This part finishes the end of a robot's arm. It covers the small drive that tilts the hand. The six screws that hold that drive in the wrist still need threads behind it. All depths count back from the drive's output face. The drive is 64 mm in diameter to a shoulder at 41 mm, then 50 mm to its end at 75 mm. The M3 screws come through it from the front on a 57 mm circle and stand 8 mm out of the shoulder. Two cable sockets, 21 mm wide together, open to one side between 69 and 75 mm. The forearm's round end passes 38 mm from the drive's axis on the side toward the elbow. The drive peaks at 19 N m, and the wrist gets knocked in use. We need twenty a year.

Loose nuts behind the drive would be awkward to hold and easy to lose, so I let the cover be the nut. It is a tube, turned from 6061, with an inner flange 6 mm thick that lies against the drive's shoulder. Six M3 threads in the flange give two diameters of grip, and tightening the screws clamps drive and cover in one go.

The outside is 70 mm. The tube starts 15 mm behind the output face and ends at 76 mm, 1 mm past the drive, so a knock lands on the tube and not on the electronics. Its wall is 2.9 mm in front of the flange and 2.5 mm behind it.

Two flats bring it to 67.6 mm across, and thin its wall to 1.7 mm in front of the flange and 1.3 mm behind it. The one toward the elbow leaves 4.2 mm to the forearm's end. The other is open to knocks, and a hard one will dent it there first; behind the flange 7.5 mm of air lies between the wall and the drive. At the rear edge a notch 26 mm wide lets the plugs in from the side, so the cable can be changed with the cover in place.

The part in build123d (millimetres):

```python
"""Wrist sleeve."""

import math
from collections import namedtuple
from functools import partial
from types import SimpleNamespace
from build123d import *

LEAD = 0.4  # lead-in chamfer of seats and spigots
WAY = {"x": Vector(1, 0, 0), "y": Vector(0, 1, 0), "z": Vector(0, 0, 1)}
PITCH = {2: 0.4, 2.5: 0.45, 3: 0.5, 4: 0.7, 5: 0.8, 6: 1, 8: 1.25}


def across(axis, w):
    """The sketch plane square to an axis at w. Its coordinates are (y, z), (x, z) or (x, y)."""
    return {"x": Plane.YZ.offset(w), "y": Plane.XZ.offset(-w), "z": Plane.XY.offset(w)}[axis]


def shape(points, r=0):
    """A polygon with corners of radius r; a third number gives a corner its own radius."""
    corners = []
    for a, b, c in zip([points[-1], *points[:-1]], points, [*points[1:], points[0]]):
        at, radius = Vector(*b[:2]), b[2] if len(b) > 2 else r
        back, on = Vector(*a[:2]) - at, Vector(*c[:2]) - at
        half = math.radians(back.get_angle(on)) / 2
        if not radius or half > 1.5707:
            corners.append((at,))
            continue
        run = min(radius / math.tan(half), 0.48 * back.length, 0.48 * on.length)
        crown = at + (back.normalized() + on.normalized()).normalized() * (run * math.tan(half) * (1 / math.sin(half) - 1))
        corners.append((at + back.normalized() * run, crown, at + on.normalized() * run))
    return closed(corners)


def closed(corners):
    edges = []
    for this, following in zip(corners, [*corners[1:], corners[0]]):
        edges += [Edge.make_three_point_arc(*this)] if len(this) == 3 else []
        edges.append(Edge.make_line(this[-1], following[0]))
    return Face(Wire(edges))


def rect(u0, u1, v0, v1, r=0):
    return shape([(u0, v0), (u1, v0), (u1, v1), (u0, v1)], r)


def circle_of(count, pcd, start=0, u=0, v=0):
    turns = [math.radians(start + 360 * k / count) for k in range(count)]
    return [(u + pcd / 2 * math.cos(t), v + pcd / 2 * math.sin(t)) for t in turns]


def pad(axis, w0, w1, *sketches, mode=Mode.ADD, at=Location()):
    """Extrudes sketches along an axis from w0 to w1."""
    way = (Rot(*at.orientation) * Pos(WAY[axis])).position
    extrude([s.moved(at * across(axis, min(w0, w1)).location) for s in sketches], amount=abs(w1 - w0), dir=way, mode=mode)


pocket = partial(pad, mode=Mode.SUBTRACT)


def chamfered(profile):
    """(radius, place) points of a turned profile that is given as (diameter, place) or (diameter, place, chamfer)."""
    points = [Vector(p[0] / 2, p[1]) for p in profile]
    out = []
    for k, (p, at) in enumerate(zip(profile, points)):
        out += [at + (points[n % len(points)] - at).normalized() * p[2] for n in (k - 1, k + 1)] if len(p) > 2 else [at]
    return [(p.X, p.Y) for p in out]


def turned(profile, axis="z", u=0, v=0, mode=Mode.ADD, at=Location()):
    """Revolves a profile about an axis through (u, v)."""
    place = at * Plane(across(axis, 0).from_local_coords((u, v)), z_dir=WAY[axis]).location
    revolve(shape(chamfered(profile)).moved(place * Plane.XZ.location), Axis.Z.located(place), mode=mode)


class Bolts(namedtuple("Bolts", "d length way head grip spots kind", defaults=["ISO4762"])):
    """A set of screws that point along way ("-x"), bear at the coordinate head and pass grip before their thread."""

    def places(self):
        ahead = WAY[self.way[1]] * (1 if self.way[0] == "+" else -1)
        return [Plane(across(self.way[1], self.head).from_local_coords(spot), z_dir=-ahead).location for spot in self.spots]

    def opposite(self):
        return self._replace(way=("+" if self.way[0] == "-" else "-") + self.way[1], head=-self.head)


def drilled(bolts, profile, at):
    hole = Solid.revolve(shape(chamfered(profile)).moved(Plane.XZ.location), 360, Axis.Z)
    add([hole.moved(at * place) for place in bolts.places()], mode=Mode.SUBTRACT)


def tap(bolts, through=0, at=Location()):
    """Tapped holes for a set of screws: blind, with their core hole, or through a wall of that thickness."""
    d, p, mouth = bolts.d, PITCH[bolts.d], -bolts.grip
    end = mouth - through if through else -bolts.length - 2 * p
    floor = [(0, end)] if through else [(d - p, end), (d - p, end - 2 * p), (0, end - 2 * p)]
    drilled(bolts, [(0, mouth), (d, mouth), (d, end), *floor], at)


Roller = namedtuple("Roller", "bore od width pitch roller kn grams")
Motor = namedtuple("Motor", "od stack ends gap bore lead torque grams ridge", defaults=[0])  # ridge: how far a stop stands into the rotor's bore
Gears = namedtuple("Gears", "size ratio torque od width teeth pcd screw count shaft cup boss grams stages", defaults=[None])  # width: what the housings clamp of the ring
Boss = namedtuple("Boss", "d thick bore pcd screw dowels", defaults=[None])
Cap = namedtuple("Cap", "size od high room bridge pin lead_y lead_wide lead_slot window")  # bridge: what the transistors cover of the board; window: half width and inner edge
Socket = namedtuple("Socket", "size kind wide long high x mouth plug pins grams")  # x: from the board's middle; plug: how far it stands out; pins: x from the socket's middle, y from its mouth, hole
Driver = namedtuple("Driver", "name inlet outlet fuse")  # a driver board; fuse: amperes, before an outlet that is smaller than the inlet
ROLLERS = {25: Roller(25, 41, 8, 32.7, 3, 3.83, (29, 21)), 30: Roller(30, 55, 10, 42.1, 3.8, 8.36, (71, 49)), 40: Roller(40, 65, 10, 52, 3.8, 10.6, (93, 67)),
           50: Roller(50, 80, 13, 64.3, 4.9, 20.9, (157, 113)), 70: Roller(70, 100, 13, 84.2, 4.9, 27.7, (200, 150))}
MOTORS = {40: Motor(40, 8, 3.5, 25.5, 17, 1, 0.1, (60, 22)), 70: Motor(70, 10, 5, 51, 40, 1.8, 0.75, (193, 72)), 85: Motor(85, 13, 5.5, 63, 51, 1.8, 1.4, (334, 112), 1),
          100: Motor(100, 15, 6, 75, 62, 1.8, 2.4, (507, 179), 1), 150: Motor(150, 14, 5, 116, 104, 2.6, 5, (930, 253), 1)}
BALLS = {"686": (6, 13, 5), "6800": (10, 19, 5), "6801": (12, 21, 5), "6802": (15, 24, 5), "6805": (25, 37, 7)}
JST_PA = Socket("small", "JST PA, 4 poles, keyed and latching, 250 V 3 A", 10, 8, 5.8, 5.5, 22.5, 5, [(x, -6.8, 0.8) for x in (3, 1, -1, -3)], 0.4)
XT30 = Socket("large", "XT30 (2+2), keyed, 500 V 15 A, 30 A for a minute", 14, 12, 5.4, 7.7, 37, 15, [(-4.3, -10, 2), (0.7, -10, 2), (4.6, -11, 0.8), (4.6, -9, 0.8)], 2)
SMALL_CAP = Cap("small", 50, 7.5, 38, (-9, 9, -11.2, -2.8), 1, 16.5, 7.5, 3.4, (11.5, 13.5))
LARGE_CAP = Cap("large", 80, 8, 67, (-18, 18, -17.8, -3), 2, 30, 12, 4.4, (20.2, 22.5))
SMALL, LARGE = Driver("small", JST_PA, JST_PA, 0), Driver("large", XT30, XT30, 0)
NOSE_FLANGE = 3
PILOT = 2
CAP_SCREW = 2.5
BRAKE_HIGH = 9
BRAKE_PCD = 48
STAGE_PLATE = 2
STAGE_GAP = 0.5
ENCODER_ROOM = 3.5
STOCK_LENGTHS = (4, 5, 6, 8, 10, 12, 14, 16, 18, 20, 22, 25, 30, 35, 40, 45, 50, 55, 60)


def screws(d, way, head, grip, most, spots, kind="ISO4762"):
    """The longest stock screws that engage no more than most."""
    return Bolts(d, max(n for n in STOCK_LENGTHS if n <= grip + most + 1e-6), way, head, grip, spots, kind)


def drive_size(name, od, nose, face, lip, seat, roller, motor, balls, gears, mount, out, dowels, pilot, rating, cap=LARGE_CAP, driver=LARGE, brake=False,
               hollow=0, lead_y=0, wall=5, wall_boss=0, ring_dowel=0, square=0):
    """One size of drive. Its output face is z = 0 and its body lies below; the depths follow from the parts.
    wall: between gears and motor; wall_boss thickens it inside the winding. square: the size across four flats, with the screws in the corners."""
    m = SimpleNamespace(**locals())
    m.roller, m.motor, m.ball, m.wave = ROLLERS[roller], MOTORS[motor], BALLS[balls], bool(gears.boss)
    m.barrel = m.motor.od + 10
    m.z_split, m.z_roller = -seat - NOSE_FLANGE, -lip - m.roller.width
    m.z_ring = m.z_roller - PILOT - gears.cup
    m.z_wall = m.z_ring - gears.width
    m.z_well = m.z_wall if m.wave else m.z_ring - gears.stages.output - STAGE_PLATE - gears.stages.input - 2 * STAGE_GAP  # where the gears end
    m.back = PILOT - m.z_wall  # depth of the gear housing's rear face
    m.z_floor, m.z_boss, m.z_hub = m.z_wall - wall, m.z_wall - wall - wall_boss, m.z_well - wall
    m.z_stack = m.z_floor - 1 - m.motor.ends
    m.z_shield = m.z_stack - m.motor.stack - m.motor.ends - 1
    m.z_rim, m.z_back = m.z_shield - PILOT, m.z_shield - 4  # the motor housing's rim, and the rear face of the shield's flange
    m.z_board = m.z_shield - (BRAKE_HIGH + 3 if brake else 2) - ENCODER_ROOM
    m.long = cap.high - m.z_board
    m.spigot = hollow or gears.od
    m.seal = face + 2 * (lip - 1)
    m.free = 0 if m.wave else lip + PILOT  # a link's screws pass the flange of a planetary drive and hold in its carrier
    m.bite = 1.6 * out[0] if m.wave else m.roller.width - PILOT
    m.mount_spots, m.out_spots = circle_of(mount[2], mount[1], 180 / mount[2]), circle_of(6, out[1], 30)
    if square:
        m.mount_spots = [spot for turn in (-9, 9) for spot in circle_of(mount[2] // 2, mount[1], 45 + turn)]
    m.out_threads = Bolts(out[0], m.free + m.bite, "-z", 0, m.free, m.out_spots)
    m.out_dowels = Bolts(dowels[0], dowels[1], "-z", dowels[2], dowels[2], circle_of(2, dowels[3]))
    m.nose_bolts = Bolts(CAP_SCREW, 8, "-z", -seat, NOSE_FLANGE, circle_of(2, mount[1], 45 if square else 0))  # they keep the drive shut, and their heads clock it in a collar
    ring_bite = wall + wall_boss + 0.5 if wall_boss else min(wall - 0.5, 1.6 * gears.screw)
    top = m.z_split if hollow else m.z_roller  # heads and dowels stay below it; button heads leave a planetary drive floors of 2.5 to 4.5
    head = m.z_ring + 2 if m.wave else m.z_wall - ring_bite + screws(gears.screw, "-z", 0, top - 0.6 * gears.screw - m.z_wall, ring_bite, []).length
    m.ring_bolts = screws(gears.screw, "-z", head, head - m.z_wall, ring_bite, circle_of(gears.count, gears.pcd, 30 * m.wave), "ISO4762" if m.wave else "ISO7380")
    in_ring = 12 - min(6, top - m.z_ring - 0.5)
    m.ring_dowels = ring_dowel and Bolts(ring_dowel, 12, "+z", m.z_ring - in_ring, in_ring, [spot for s in (1, -1) for spot in circle_of(2, gears.pcd, s * (45 if square else 15))])
    if m.wave:
        boss = gears.boss
        m.cup_bolts = screws(boss.screw, "+z", m.z_roller - PILOT - boss.thick, boss.thick + 2 * PILOT, 1.7 * boss.screw, circle_of(6, boss.pcd))
    m.cup_dowels = m.wave and boss.dowels and m.cup_bolts._replace(d=boss.dowels[0], length=boss.dowels[1], spots=circle_of(2, boss.dowels[2], 90))
    m.one_cap = cap.od == m.barrel  # the cap's screws hold the end shield too
    sunk = -m.long + CAP_SCREW + 0.5
    m.cap_bolts = screws(CAP_SCREW, "+z", sunk, (m.z_rim if m.one_cap else m.z_board) - sunk, 6.5, circle_of(4, cap.od - 5.5, 45))
    m.shield_bolts = screws(CAP_SCREW, "+z", m.z_back, m.z_rim - m.z_back, 5, circle_of(4, m.barrel - 5, 45))
    m.brake_bolts = Bolts(CAP_SCREW, 12, "+z", m.z_shield - 3 - BRAKE_HIGH, BRAKE_HIGH, circle_of(2, BRAKE_PCD))
    return m


W14 = drive_size("W14", 64, 47, 31, 4, 7, 25, 40, "686", Gears(14, 100, 10, 50, 6, 35.6, 44, 2.5, 6, 6, 19, Boss(23, 3, 11, 17, 3), (45, 18, 27)), (3, 57, 6), (3, 19), (2.5, 5, 2.5, 26), 10, (7, 19, 180), SMALL_CAP, SMALL, wall=6)
HAND_D = 70
SLEEVE_BOLTS = screws(3, "-z", -4, W14.back - 4, 8, W14.mount_spots)  # sunk: their heads stay 1 below the hand flange

end, step = -W14.long - 1, -W14.back
with BuildPart() as cover:
    turned([(W14.od + 0.2, -15, LEAD), (HAND_D, -15, 1), (HAND_D, end, 1.5), (W14.od + 1, end), (W14.od + 1, step - 6), (W14.barrel + 0.4, step - 6), (W14.barrel + 0.4, step), (W14.od + 0.2, step)])
    tap(SLEEVE_BOLTS, through=6)
    pocket("z", end, W14.z_board, rect(-13, 13, 20, HAND_D))  # the plug's notch
    pocket("z", end, -20, *(rect(s * (HAND_D / 2 - 1.2), s * HAND_D, -20, 20) for s in (1, -1)))  # flats

result = cover.part
```
